A robot's rear cover slopes down, but its camera mast needs a level surround. This panel provides it. The datum is the mast's axis at deck level, x toward the rear.
- It joins the deck's edge at x −105, the cover's side at y −106 and a tunnel wall at y 63, all at deck height.
- Behind it the sloping cover begins, 45 mm below deck height where x is 122.
- The mast's base, 84 mm across, comes up through it and carries the mast's load.
- The mast's sole plate lies on top, from x −87 to 119 and y −106 to 45.
- A guide bar, 40 × 25 mm, slides up and down at x 43, y −75. A 4 mm cable passes at x −3, y −74.
- Outdoor use with spray. Yearly need: 200.

Since the base carries the mast, this panel only has to close the cover and lie flat under the sole plate. Laser-cut S235, 2 mm thick, does that and welds to its neighbours.

The level face is 227 × 169 mm. It runs to x 122, just past the sole plate, and one bend then turns the sheet down 47 mm to the sloping cover. That closes the step with the same piece.

An 88 mm hole leaves 2 mm round the mast's base, so the two don't touch when the mast sways. Bar and cable share one slot of 84 × 34 mm, which leaves at least 4 mm round the sliding bar. One slot is simpler to cut than two with a thin bridge between them.

The part in CadQuery (millimetres):

```python
"""Plinth, drawn from the robot's own origin: the mast's axis at deck level is at (395, -135, 450)."""

import cadquery as cq

HULL_HALF = 240
SHEET, SHEET_R = 2, 2
COVER_IN = HULL_HALF + 1
COVER_TAIL = 636
DECK_Z = 450
DECK_X = (-290, 290)
PLINTH_X = 517
TAIL_Z = 381
TUNNEL_HALF = 72
MAST_AT = (395, -135)
BAR_AT = (438, -210)
BEND = SHEET + SHEET_R  # outer radius of the bend


def on_line(a, b, x):
    return a[1] + (b[1] - a[1]) * (x - a[0]) / (b[0] - a[0])


def slope_z(x):
    return on_line((DECK_X[1], DECK_Z), (COVER_TAIL, TAIL_Z), x)


foot_z = slope_z(PLINTH_X) - SHEET

# bent sheet: the top and its tail flap
plinth = (
    cq.Workplane("XZ", origin=(0, -TUNNEL_HALF, 0))
    .moveTo(DECK_X[1], DECK_Z)
    .lineTo(PLINTH_X - BEND, DECK_Z)
    .tangentArcPoint((PLINTH_X, DECK_Z - BEND), relative=False)
    .lineTo(PLINTH_X, foot_z)
    .lineTo(PLINTH_X - SHEET, foot_z)
    .lineTo(PLINTH_X - SHEET, DECK_Z - BEND)
    .tangentArcPoint((PLINTH_X - BEND, DECK_Z - SHEET), relative=False)
    .lineTo(DECK_X[1], DECK_Z - SHEET)
    .close()
    .extrude(COVER_IN - TUNNEL_HALF)
)

mast_hole = cq.Workplane("XY", origin=(*MAST_AT, DECK_Z)).circle(88 / 2).extrude(-SHEET)

# guide bar and head cable
x0, x1 = 378, BAR_AT[0] + 24
bar_slot = (
    cq.Workplane("XY", origin=((x0 + x1) / 2, BAR_AT[1], DECK_Z - SHEET))
    .rect(x1 - x0, 2 * 17)
    .extrude(SHEET)
    .edges("|Z")
    .fillet(4)
)

result = plinth.cut(mast_hole).cut(bar_slot)
```
